Two antennas at the tail of a quadcopter need one holder, 2,000 a year. The datum is the floor plate, midway between two upright posts, each 5 mm across and 25 mm tall, standing 8 mm to each side between the floor and a deck that is screwed down on them. Floor and deck both end 4 mm behind the posts' axes. A control antenna, a rod 2.2 mm thick and 140 mm long, crosses level, 15.7 mm behind the posts and 2.85 mm up, and must go in without tools; its middle 27.4 mm and the last 17 mm at each end are 4.3 mm thick. A video antenna screws onto a jack with a 6.35 mm thread and an 8 mm hexagon; it leans back 35°, and the jack mustn't turn when the antenna is tightened. Rear propeller blades sweep to within 35 mm of the centre line, from 18 mm up. Vibration is constant, and rough landings knock the tail.

The jack leans, the rod crosses and the posts stand upright, so the holes run in three directions. Powder printing in PA12 makes them in one piece without slides or supports.

Two 8 mm sleeves slip over the posts. Their bores have 0.3 mm of clearance, but three flats in each press on the post with 0.05 mm of interference to stop rattle. The sleeves are 25.3 mm tall, so that the deck screws also clamp them. Powder printing holds only about ±0.2 mm: a sleeve meant to be 25.1 mm tall may come out at 24.9 mm, 0.1 mm short of its post, with its flats clear of the post too, and then it rattles. At 25.3 mm even the shortest still stands 0.1 mm above its post and is clamped; squeezing the tallest by 0.5 mm takes about 950 N, which an M3 deck screw can give. A bore that comes out tight is eased with a 5 mm reamer.

Walls 3 mm thick run back from the sleeves, 34 mm apart outside, well inside the blades' sweep. Braced windows lighten them. A bridge between the walls holds the jack in an 8.3 mm hexagonal pocket, with 2.5 mm of wall for the nut to clamp.

The rod snaps through a 1.8 mm mouth into a 2.3 mm seat in each wall. A slot frees the rear jaw as a spring finger 2.2 mm thick; opening it by 0.4 mm strains it about 2.5%, which PA12 takes.

CAD program (CadQuery, mm):

```python
"""Tail holder. Its origin lies on the floor plate, midway between the posts (here called standoffs); x runs back, z up."""

import math
import cadquery as cq

SIDES = (1, -1)
BUTTON_H = 1.65
LEAD_IN = 0.3
PLATE_T, ARM_T, STANDOFF_L = 2, 5, 25
Z_BOTTOM = BUTTON_H
Z_ARM = Z_BOTTOM + PLATE_T
Z_MIDDLE = Z_ARM + ARM_T
Z_BAY = Z_MIDDLE + PLATE_T
STANDOFF_D = 5
TAIL_POST = (102.5, 8)
PINCH = 0.15  # at each end: the sleeves are drawn this much taller than the posts, for the deck screws to clamp even one printed 0.2 mm short
AERIAL_X, AERIAL_Z, LEAN = 118.2, 13.5, 35
HOLDER_W, HOLDER_WALL, HOLDER_SLEEVE_D, HOLDER_PLAY = 34, 3, 8, 0.3
HOLDER_GRIP, HOLDER_EDGE_R = 0.1, 1  # three flats in each sleeve press on its standoff
HOLDER_SIDE = [(-28, -5.5), (1, -5.5), (1, -2.5), (4.5, -2.5), (4.5, 18.5), (-5, 18.5), (-5, 5), (-28, 5)]
HOLDER_WINDOWS, HOLDER_WINDOW, HOLDER_BRACE = ((-7.5, -0.3), (-0.2, 12)), 6.6, 1.4
HOLDER_KNEE, BRIDGE_UP, BOSS_UP, BOSS_D = 6.5, (8.5, 18.5), 7.5, 13
SMA_BACK = 7.5
SMA_D = 6.35
SMA_AF = 8
SMA_WALL = 2.5
AERIAL_D = 2.2
AERIAL_SLIT = 1.8
AERIAL_SEAT, FINGER_T, FINGER_ROOT, FINGER_GAP = AERIAL_D + 0.1, 2.2, 6.5, 0.8  # nylon needs a spring finger where polyurethane would give


def leaning(x, z):
    a = math.radians(LEAN)
    return cq.Plane(origin=(x, 0, z), xDir=(math.cos(a), 0, -math.sin(a)), normal=(math.sin(a), 0, math.cos(a)))


def sleeve_bore():
    """Round, with three flats that lead in from both ends."""
    bore, length = (STANDOFF_D + HOLDER_PLAY) / 2, STANDOFF_L + 2 * PINCH
    flat = (STANDOFF_D - HOLDER_GRIP) / 2
    flats = cq.Workplane("XY").polygon(3, 2 * flat / math.cos(math.pi / 3)).extrude(length)
    lead_in = (
        cq.Workplane("XZ")
        .polyline([(0, 0), (bore + LEAD_IN, 0), (flat - 0.1, 1), (flat - 0.1, length - 1), (bore + LEAD_IN, length), (0, length)])
        .close()
        .revolve(360, (0, 0, 0), (0, 1, 0))
    )
    return cq.Workplane("XY").circle(bore).extrude(length).intersect(flats).union(lead_in)


def aerial_clip(plane, reach):
    """The seat, its mouth, and the gap that frees the rear jaw as a finger."""
    seat, slit, mouth = AERIAL_SEAT / 2, AERIAL_SLIT / 2, AERIAL_D / 2 + LEAD_IN
    jaw = [(slit, 0), (slit, -1.2), (mouth, -2.6), (mouth, -6)]
    rear = HOLDER_SIDE[4][0] - FINGER_T
    front, slant = rear - FINGER_GAP, FINGER_GAP / math.sqrt(2)
    gap = (
        cq.Workplane(plane)
        .moveTo(slant, 0)
        .lineTo(rear, rear - slant)
        .lineTo(rear, FINGER_ROOT - FINGER_GAP / 2)
        .threePointArc(((front + rear) / 2, FINGER_ROOT), (front, FINGER_ROOT - FINGER_GAP / 2))
        .lineTo(front, front + slant)
        .lineTo(0, slant)
        .close()
        .extrude(reach, both=True)
    )
    slot = (
        cq.Workplane(plane)
        .polyline([*jaw, *[(-x, y) for x, y in reversed(jaw)]])
        .close()
        .extrude(reach, both=True)
    )
    return cq.Workplane(plane).circle(seat).extrude(reach, both=True).union(slot).union(gap)


lean = leaning(AERIAL_X - TAIL_POST[0], AERIAL_Z - Z_BAY)
side = cq.Plane(origin=lean.origin, xDir=lean.xDir, normal=(0, -1, 0))
post, outer, inner = TAIL_POST[1], HOLDER_W / 2, HOLDER_W / 2 - HOLDER_WALL
wall = [(0, post), (HOLDER_SLEEVE_D / 2 - 1, post), (HOLDER_KNEE + 1, inner), (HOLDER_W, inner), (HOLDER_W, outer), (HOLDER_KNEE - 0.5, outer), (0, post + HOLDER_WALL)]
front, back = HOLDER_SIDE[5][0], HOLDER_SIDE[4][0]
bridge = [(SMA_BACK - 4.5, 4), (front, inner), (front, outer), (back, outer), (SMA_BACK + 2.5, 4.5)]

walls = (
    cq.Workplane("XY")
    .workplane(offset=-HOLDER_WALL * 2)
    .polyline(wall)
    .close()
    .extrude(2 * STANDOFF_L)
    .edges("|Z")
    .edges(cq.selectors.NearestToPointSelector((HOLDER_KNEE - 0.5, outer, STANDOFF_L - 2 * HOLDER_WALL)))
    .fillet(3)
    .mirror("XZ", union=True)
)
holder = cq.Workplane(side).polyline(HOLDER_SIDE).close().extrude(outer + 1, both=True).intersect(walls)

holder = holder.union(
    cq.Workplane(lean)
    .workplane(offset=BRIDGE_UP[0])
    .polyline([*bridge, *[(x, -y) for x, y in reversed(bridge)]])
    .close()
    .extrude(BRIDGE_UP[1] - BRIDGE_UP[0])
)
holder = holder.union(
    cq.Workplane(lean)
    .workplane(offset=BOSS_UP)
    .center(SMA_BACK, 0)
    .circle(BOSS_D / 2)
    .extrude(BRIDGE_UP[1] - BOSS_UP)
)


def front_corner(edge):
    ends = [lean.toLocalCoords(p) for p in (edge.startPoint(), edge.endPoint())]
    return all(abs(p.x - front) + abs(abs(p.y) - outer) < 0.01 for p in ends)


holder = holder.edges().filter(front_corner).fillet(HOLDER_EDGE_R)

holder = holder.union(
    cq.Workplane("XY", origin=(0, 0, -PINCH))
    .pushPoints([(0, s * post) for s in SIDES])
    .circle(HOLDER_SLEEVE_D / 2)
    .extrude(STANDOFF_L + 2 * PINCH)
)
for s in SIDES:
    holder = holder.cut(sleeve_bore().translate((0, s * post, -PINCH)))

for at, depth in zip(HOLDER_WINDOWS, (2 * HOLDER_WALL, HOLDER_WALL)):  # braced windows; the upper one ends at the bridge
    place = cq.Workplane(side).workplane(offset=outer - depth).center(*at)
    brace = place.transformed(rotate=(0, 0, 90 - LEAN)).rect(2 * HOLDER_WINDOW, HOLDER_BRACE).extrude(depth)
    window = place.rect(HOLDER_WINDOW, HOLDER_WINDOW).extrude(depth).cut(brace)
    holder = holder.cut(window).cut(window.mirror("XZ"))

holder = holder.cut(aerial_clip(side, outer))

jack = cq.Workplane(lean).workplane(offset=BOSS_UP).center(SMA_BACK, 0)
holder = holder.cut(  # the jack's hexagon can't turn
    jack.polygon(6, (SMA_AF + HOLDER_PLAY) / math.cos(math.pi / 6)).extrude(BRIDGE_UP[1] - SMA_WALL - BOSS_UP)
)
holder = holder.cut(jack.circle((SMA_D + HOLDER_PLAY) / 2).extrude(BRIDGE_UP[1]))

result = holder
```
